Three insulated wires leave a model aircraft servo through its end wall. This part closes the opening against dust and dew, and keeps a 10 N pull on the wires away from their solder joints. Origin: the wall's outer face, at the opening's centre.
- The wall is 1.2 mm thick. The opening is 4.6 mm wide and 2.8 mm high, and its two halves close over the part from above and below.
- The wires are 1.1 mm across each and lie side by side. The part may be bonded to them.
- Inside, a circuit board begins 3.0 mm from the outer face, and the case floor lies 3.0 mm below the centre. The corners round the case screws leave a width of 5.4 mm between them, centred on the opening.
- Outside, the servo drops through a frame cut-out that leaves only 0.5 mm.
- 20,000 a year.

The opening closes like a clamp, so a soft part slightly too large will seal it. The neck is 4.9 x 3.3 mm in a 4.6 x 2.8 mm opening, which squeezes the rubber above and below the wires by about a fifth. NBR is moulded round a blade that leaves a flat slot, 3.3 x 1.1 mm, for the three wires.

A pull reaches the rubber through the bond and the wall through an inner flange, 5.2 x 4.2 mm and 1.5 mm thick. The flange overlaps the opening by about 9 mm², so 10 N presses with 1.1 MPa. The rubber will give at that pressure, so the pull needs a test. The flange ends 0.3 mm short of the board.

Outside, a tapered rim covers the joint. It stands only 0.3 mm proud, to pass the cut-out.

CAD program (CadQuery, mm):

```python
"""Lead grommet. It is bonded on the lead, so that its flange takes a pull to the case's wall. Its origin lies on the outside of the case."""

import cadquery as cq

WALL = 1.2
CORE_D = 1.1
GROMMET_W = 4.9
GROMMET_H = 3.3
FLANGE_T, FLANGE_W, FLANGE_H, BOOT_L, BOOT_W, BOOT_H, BOOT_TAPER = 1.5, 5.2, 4.2, 0.3, 5.6, 3.8, 15  # the boot is low enough for a cut-out of 36.5 x 15.5


def rounded_rect(width, height, radius):
    return cq.Sketch().rect(width, height).vertices().fillet(radius)


lead_slot = cq.Workplane("YZ").slot2D(3 * CORE_D, CORE_D).extrude(BOOT_W, both=True)

boot = cq.Workplane("YZ").placeSketch(rounded_rect(BOOT_W, BOOT_H, 0.8)).extrude(BOOT_L, taper=BOOT_TAPER)
neck = cq.Workplane("YZ").rect(GROMMET_W, GROMMET_H).extrude(-WALL)
flange = (
    cq.Workplane("YZ")
    .workplane(offset=-WALL)
    .placeSketch(rounded_rect(FLANGE_W, FLANGE_H, 0.4))
    .extrude(-FLANGE_T)
)

grommet = boot.union(neck).union(flange).cut(lead_slot)

result = grommet
```
